This plate closes the bottom of a wafer bonder's vacuum chamber and carries the heated stage. Radii (R) and angles run from the chamber's axis, seen from above.

- On top: 304L wall, 250/260 mm; loose liner, 242 mm across; cooler with six M5 screws at R69 from 30° and air ports at R22 and R44, 0°; M4 at R96, 90/230/310°, and R100, 186°.
- Beneath: three pullers at R94, 30/150/270°, each with an 18 mm bellows, a 26 mm face seal and M4 screws 19.5 mm to either side; M16 × 1.5 fittings at R98, 120/244/335°; M5 air fittings in the ports at R22 and R44, 0°; M4 at R110, 176°; M3 at R80 and R104, 202°.
- Clamp blocks, 48 mm wide, at R132 to R165, 45/135/225/315°, with M8 threads at R149, 15 mm to either side.
- Upper face level with an 18 mm deck.
- Press force 4.4 kN, on the cooler.
- 1 × 10⁻⁴ mbar, 150 °C.
- 25 a year.

The floor has to stay tight and flat although threads enter it from both faces. Inside a 236 mm circle it is 20 mm thick. The deepest blind hole, 13 mm for the cooler's M5 screws, still leaves 7 mm of metal. As a solid plate on a 250 mm circle it sags 0.55 × 4,400 × 125² / (200,000 × 20³) = 0.02 mm under the press. At 10 mm it would sag eight times as much.

The rim is only 10 mm thick, so it can sink into the deck and leave 8 mm of deck beneath. Four lobes, 60 mm wide, reach R171 and support the clamp blocks. Screws from below the deck pass their 9 mm holes and hold deck, floor and blocks together.

The puller openings are 24 mm: 3 mm clear round the bellows, yet inside the 26 mm seal. A 1 mm deep register centres the wall for welding, and a groove 2 mm deep holds the liner.

I mill it from 304L plate, which welds well and can be electropolished.

The part in FreeCAD (millimetres):

```python
"""Chamber floor. z = 0 is the vacuum side."""

from math import cos, radians, sin, sqrt
import FreeCAD as App
import Part
from FreeCAD import Vector

SIDES = (-1, 1)
MIDDLE = [Vector(0, 0, 0)]
Z_AXIS = Vector(0, 0, 1)


def polar(radius, *angles):
    return [Vector(radius * cos(radians(a)), radius * sin(radians(a)), 0) for a in angles]


def bolt_circle(radius, count, start=0):
    return polar(radius, *(start + 360 * k / count for k in range(count)))


def polar_frames(radius, *angles):
    """Placements on a circle, with x pointing outwards."""
    return [App.Placement(p, App.Rotation(Z_AXIS, a)) for p, a in zip(polar(radius, *angles), angles)]


def within(frames, points):
    return [frame.multVec(point) for frame in frames for point in points]


CLEAR = {2: 2.4, 2.5: 2.9, 3: 3.4, 4: 4.5, 5: 5.5, 6: 6.6, 8: 9}
WELD_STEP, WELD_PLAY = 1, 0.2  # register that centres a wall for welding
CHAMBER_BORE = 250
CHAMBER_D = 260
FLOOR_D, FLOOR_RIM_T, LOBE_R, LOBE_W = 278, 10, 171, 60
FLOOR_T, FLOOR_BOSS_D = 20, 236
LINER_D = 242
LINER_SINK = 2
CLAMP_ANGLES = (45, 135, 225, 315)
PIVOT_R = 150
BLOCK_HOLES = [Vector(-1, side * 15, 0) for side in SIDES]
CLAMPS = polar_frames(PIVOT_R, *CLAMP_ANGLES)
BLOCK_SCREWS = within(CLAMPS, BLOCK_HOLES)
COOLER_SCREWS = bolt_circle(69, 6, 30)
COOLING_RADII = (22, 44)
COOLING_PORTS = [Vector(r, 0, 0) for r in COOLING_RADII]
FLOOR_FEEDS = polar(98, 244, 120)
FEED_THREAD = 16
FLOOR_CUT_OUT, (FLOOR_EARTH,) = polar_frames(92, 202), polar(110, 176)
(FLOOR_BOND,), (RELIEF_AT,) = polar(100, 186), polar(98, 335)
CUT_OUT_SCREWS = [Vector(side * 12, 0, 0) for side in SIDES]
RING_POSTS = polar(96, 90, 230, 310)
FLAG_ANGLES = (30, 150, 270)
PULLER_R = 94
PULLER_HOLE = 24
PULLER_SCREWS = [Vector(0, side * 19.5, 0) for side in SIDES]
PULLERS = polar_frames(PULLER_R, *FLAG_ANGLES)


def discs(d, z0, z1, at=MIDDLE):
    return [Part.makeCylinder(d / 2, z1 - z0, Vector(p.x, p.y, z0)) for p in at]


def ring(inside, outside, z0, z1):
    return discs(outside, z0, z1)[0].cut(discs(inside, z0, z1)[0])


def floor_outline():
    """A round floor with four lobes, all corners rounded."""
    rim_r, half_w, r = FLOOR_D / 2, LOBE_W / 2, 10

    # Half a lobe along +x, from the rim to the end of the lobe
    inner = Vector(sqrt((rim_r + r) ** 2 - (half_w + r) ** 2), half_w + r, 0)
    outer = Vector(LOBE_R - r, half_w - r, 0)
    to_rim = inner * (-1 / inner.Length)
    halfway = (to_rim + Vector(0, -1, 0)).normalize()
    half = [
        inner + to_rim * r,
        inner + halfway * r,
        Vector(inner.x, half_w, 0),
        Vector(outer.x, half_w, 0),
        outer + polar(r, 45)[0],
        Vector(LOBE_R, outer.y, 0),
    ]
    p = [Vector(v.x, -v.y, 0) for v in half] + half[::-1]

    # One lobe and the rim up to the next lobe
    next_lobe = Vector(-p[0].y, p[0].x, 0)
    quarter = [
        Part.Arc(p[0], p[1], p[2]).toShape(),
        Part.LineSegment(p[2], p[3]).toShape(),
        Part.Arc(p[3], p[4], p[5]).toShape(),
        Part.LineSegment(p[5], p[6]).toShape(),
        Part.Arc(p[6], p[7], p[8]).toShape(),
        Part.LineSegment(p[8], p[9]).toShape(),
        Part.Arc(p[9], p[10], p[11]).toShape(),
        Part.Arc(p[11], polar(rim_r, 45)[0], next_lobe).toShape(),
    ]
    edges = [e.rotated(Vector(0, 0, 0), Z_AXIS, a) for a in CLAMP_ANGLES for e in quarter]
    return Part.Face(Part.Wire(edges))


floor = floor_outline().extrude(Vector(0, 0, -FLOOR_RIM_T))

# Boss, liner groove, and the holes for stage, cooling air, feedthroughs, relief valve and pullers
floor = floor.fuse(discs(FLOOR_BOSS_D, -FLOOR_T, 0)[0]).removeSplitter()
floor = floor.cut(ring(LINER_D - 5.6, LINER_D + 0.4, -LINER_SINK, 0))
floor = floor.cut(ring(CHAMBER_BORE - WELD_PLAY, CHAMBER_D + WELD_PLAY, -WELD_STEP, 0))

holes = discs(CLEAR[8], -FLOOR_RIM_T, 0, BLOCK_SCREWS)
holes += discs(5, -13, 0, COOLER_SCREWS)
holes += discs(4, -11, 0, [*RING_POSTS, FLOOR_BOND])
holes += discs(5, -FLOOR_T, 0, COOLING_PORTS)
holes += discs(FEED_THREAD, -FLOOR_T, 0, [*FLOOR_FEEDS, RELIEF_AT])
holes += discs(PULLER_HOLE, -FLOOR_T, 0, [puller.Base for puller in PULLERS])
holes += discs(4, -FLOOR_T, 9 - FLOOR_T, [*within(PULLERS, PULLER_SCREWS), FLOOR_EARTH])
holes += discs(3, -FLOOR_T, 8 - FLOOR_T, within(FLOOR_CUT_OUT, CUT_OUT_SCREWS))

result = floor.cut(holes).removeSplitter()
Part.show(result)
```
